At the hinged edge of a blade's swinging wing, a ram pulls and pushes on an upright pin that stands up from the wing's top. The piece that holds this pin must pass the force to the top hinge knuckle.

Datum: pin axis and wing top.

- Pin: 25 mm diameter, set 80 mm into the piece. It must be locked against rising, yet come out for service. For this it has a groove, 9 mm wide and 22 mm in diameter at its root, centred 47.6 mm below the wing top.
- A collar of 56 mm diameter, 18 mm high and bored 25 mm for the pin, is welded on top of the piece.
- Ram force: up to 19.6 kN, level, 40 mm above the wing top, mostly along the wing.
- The knuckle is welded to a flat face 19 mm from the axis on the hinge side. It covers 29 to 83 mm below the top, and from 10.5 mm toward the wing's working face to 42 mm away from it.
- The working face lies 19 mm from the axis; the piece shows there and must be flush.
- A 38.1 x 63.5 mm tube continues below.
- Soil and water. 200 a year.

Pin and knuckle sit side by side, so a solid block joins them directly. A tube here would have to carry the pin's tilting force through thin walls.

The block is sawn from S355 flat bar: 38.1 mm along the wing, like the tube below, 69.9 mm deep and 95.3 mm high. The height covers the whole knuckle with 12 mm to spare for its lower weld. The depth runs from the flush working face to about 9 mm past the knuckle's foot.

The 25 mm bore passes right through. With the ram 40 mm above the top, the pin's peak pressure over its 80 mm is about 69 MPa. Beside the bore the thinnest wall is 6.5 mm. If it took half the peak load, it would see about 130 MPa.

The bore is reamed after welding, in line with the collar above. An M8 cross hole takes a set screw that locks the pin.

CAD program (FreeCAD, mm):

```python
"""Stile head. Solid, so that the ram's force goes straight from the pin to the top knuckle.

The origin lies on the pin's axis at half height, 47.6 mm below the wing top; x points away from the hinge, y away from the working face.
"""

import FreeCAD as App
import Part
from FreeCAD import Vector

TUBE = 38.1
STILE_HEAD = 95.25
HEAD_DEEP = 69.85
POST_PIN_D = 25

part = Part.makeBox(TUBE, HEAD_DEEP, STILE_HEAD, Vector(-TUBE / 2, -TUBE / 2, -STILE_HEAD / 2))
part = part.cut(Part.makeCylinder(POST_PIN_D / 2, STILE_HEAD, Vector(0, 0, -STILE_HEAD / 2)))
part = part.cut(Part.makeCylinder(8 / 2, TUBE / 2, Vector(0, 0, 0), Vector(1, 0, 0)))  # for the pin's set screw

result = part.removeSplitter()
Part.show(result)
```
